Between the two cross webs of a drone's centre body the skins need a support at y = 224 mm from the centre line, one on each side. That makes 120 pieces a year.

In x, aft from the root leading edge, the main web's rear face is at 338 and the rear web's front face at 478.5. The webs are 4 and 3 mm thick. Each has a mortise 14.2 mm high and 3.2 mm wide, centred 8 mm under the chord plane.

The inner face of the upper skin falls in a curve from about 41 mm over the chord plane at the front to 17 mm at the rear. The lower one is flat, 26 mm under it.

A parachute housing's flange ends at y = 218 and a hatch frame starts at 228.5. A servo lead must cross one rib near x = 372, 12 mm over the chord plane, and an antenna lead the other near x = 401, 5 mm over it. The loads are air pressure on the skins and handling, in damp and frost.

The rib holds two skins apart and ties two webs together, with little load of its own. I cut it from 3 mm birch plywood with the laser and varnish it against damp. Plywood bonds well to webs and skins, and a flat part needs no tooling.

At 3 mm it fills the 3.2 mm mortises with 0.2 mm of play, and it stands clear of the flange and the hatch frame on either side. A 14 mm tenon at each end goes through its web and finishes flush: 4 mm long at the front, 3 mm at the rear. The tenons set the rib's height and place, so no jig is needed for gluing.

The outline follows the skins' inner faces with room for glue. One large window, from x = 350 to 464, leaves a 7 mm rim along each skin. It lightens the rib and lets the leads cross anywhere within it. Its corners are rounded, so that cracks do not start there.

CAD program (CadQuery, mm):

```python
"""Aft rib, drawn flat: x runs aft from the root's leading edge, y is the height over the chord plane, and z = 0 is the middle of the ply, 224 from the centre line."""

import math
import cadquery as cq

SIDES = (-1, 1)
JOINT, TIP = 325, 1785
BELLY = 27  # depth of the flat underside
OUTER_BELLY = 7
PLAN = [
    (0, 0, 634, 58, BELLY, 150),
    (100, 3, 632, 58, BELLY, 150),
    (200, 14, 619, 56, BELLY, 146),
    (JOINT, 39, 586, 52, BELLY, 135),
    (400, 57, 562, 47.5, 24, 128),
    (500, 84, 520, 39.5, 19, 114),
    (600, 116, 480, 31.5, 14, 98),
    (700, 150, 455, 26, 10.5, 84),
    (800, 185, 448, 23.5, 8.3, 75),
    (875, 211, 454, 22.3, 7.3, 71),
    (950, 237, 470, 21.5, OUTER_BELLY, 70),
    (TIP, 525, 702, 14.5, OUTER_BELLY, 70),
]
REFLEX = (2.38, 3.2, 1.9, 0.8)  # Bernstein weights of the upper surface: crest at 29% of the chord, hollow toward the trailing edge
CHIN = 0.07  # share of the chord over which the underside rounds into the belly
SKIN = 0.8
GLUE = 0.15  # bond line under the skins
SEAM = 0.09  # half the bond line between upper and lower skin
TAIL_T = 0.84  # upright thickness of the lower skin where it ends
INSIDE = SKIN + GLUE
PLY = 3
THICK_PLY = 4
TENON = 14
AFT_RIB_Y = 224
SPAR_X = 336
REAR_WEB_X = 480
AFT_TENON_Z = -8
AFT_WINDOW = (350, 464)
RIB_RIM, WINDOW_R = 7, 8


def sin(degrees):
    return math.sin(math.radians(degrees))


def cos(degrees):
    return math.cos(math.radians(degrees))


def steps(start, end, count):
    return [start + (end - start) * k / count for k in range(count + 1)]


def faired(rows, at, straight_end=False):
    """The other columns of a table at any value of its first, on curves that never overshoot the rows."""
    k = max(min(sum(row[0] <= at for row in rows) - 1, len(rows) - 2), 0)
    last, length = len(rows) - 2, rows[k + 1][0] - rows[k][0]
    t = (at - rows[k][0]) / length

    def rate(i, j):
        return (rows[i + 1][j] - rows[i][j]) / (rows[i + 1][0] - rows[i][0])

    def slope(i, j):
        if i == 0:
            return 0
        if i > last - straight_end:
            return rate(last, j)
        a, b = rate(i - 1, j), rate(i, j)
        return 2 * a * b / (a + b) if a * b > 0 else 0

    return [(1 + 2 * t) * (1 - t) ** 2 * rows[k][j] + t * (1 - t) ** 2 * length * slope(k, j) + t * t * (3 - 2 * t) * rows[k + 1][j] + t * t * (t - 1) * length * slope(k + 1, j)
            for j in range(1, len(rows[0]))]


def station(y):
    """Leading edge, trailing edge, crest, belly and tail length."""
    return faired(PLAN, abs(y), straight_end=True)


def contour(y, face, u):
    """x and distance from the chord plane. u runs from 0 to 1 above; below from 0 to 3, over chin, belly and tail."""
    lead, trail, crest, belly, tail = station(y)
    chord = trail - lead
    if face > 0:
        s = u * u
        fullness = sum(math.comb(3, k) * w * s**k * (1 - s) ** (3 - k) for k, w in enumerate(REFLEX))
        return lead + chord * s, SEAM + crest * u * (1 - s) * fullness + SKIN * s
    if u < 1:
        return lead + CHIN * chord * (1 - cos(90 * u)), SEAM + (belly - SEAM) * sin(90 * u)
    if u < 2:
        return lead + CHIN * chord + (chord * (1 - CHIN) - tail) * (u - 1), belly
    t = u - 2
    return trail - tail * (1 - t), belly - (belly - TAIL_T - SEAM) * (1.5 * t * t - 0.5 * t**3)


def surface(y, face, u, inset=0):
    """x and z of a point that lies so far under the outer surface."""
    (x, h), (xa, ha), (xb, hb) = (contour(y, face, u + step) for step in (0, -1e-5, 1e-5))
    run = math.hypot(xb - xa, hb - ha)
    return x + inset * (hb - ha) / run, face * (h - inset * (xb - xa) / run)


def u_over(x, y, face, inset):
    """u of that surface over a point of the plan."""
    low, high = 0, 1 if face > 0 else 3
    for _ in range(30):
        u = (low + high) / 2
        low, high = (u, high) if surface(y, face, u, inset)[0] < x else (low, u)
    return u


def height(x, y, face, inset=INSIDE):
    """z of that surface over a point of the plan."""
    return surface(y, face, u_over(x, y, face, inset), inset)[1]


def rib_edge(x, y, thickness, face, inset=INSIDE):
    """A square-cut edge touches the skin on one of its sides."""
    return face * min(face * height(x, y + way * thickness / 2, face, inset) for way in SIDES)


def rib_blank(y, thickness, windows, start, end):
    """The room between the skins, less its lightening windows."""
    xs = [start + (end - start) * share**2 for share in steps(0, 1, 40)]
    top, bottom = ([(x, rib_edge(x, y, thickness, face)) for x in xs] for face in (1, -1))
    blank = (
        cq.Workplane("XY")
        .spline(top)
        .lineTo(*bottom[-1])
        .spline(bottom[-2::-1], includeCurrent=True)
        .close()
        .extrude(thickness / 2, both=True)
    )
    for x0, x1 in windows:
        corners = [(x, rib_edge(x, y, thickness, face) - face * RIB_RIM) for x, face in ((x0, -1), (x1, -1), (x1, 1), (x0, 1))]
        radius = min(WINDOW_R, 0.35 * min(corners[3][1] - corners[0][1], corners[2][1] - corners[1][1]))
        window = (
            cq.Workplane("XY", origin=(0, 0, -thickness))
            .polyline(corners)
            .close()
            .extrude(2 * thickness)
            .edges("|Z")
            .fillet(radius)
        )
        blank = blank.cut(window)
    return blank


SPAR_BACK = SPAR_X + THICK_PLY / 2
REAR_WEB_FRONT = REAR_WEB_X - PLY / 2

rib = rib_blank(AFT_RIB_Y, PLY, [AFT_WINDOW], start=SPAR_BACK, end=REAR_WEB_FRONT)
for x, thickness in ((SPAR_X, THICK_PLY), (REAR_WEB_X, PLY)):
    rib = rib.union(cq.Workplane("XY").box(thickness, TENON, PLY).translate((x, AFT_TENON_Z, 0)))

result = rib
```
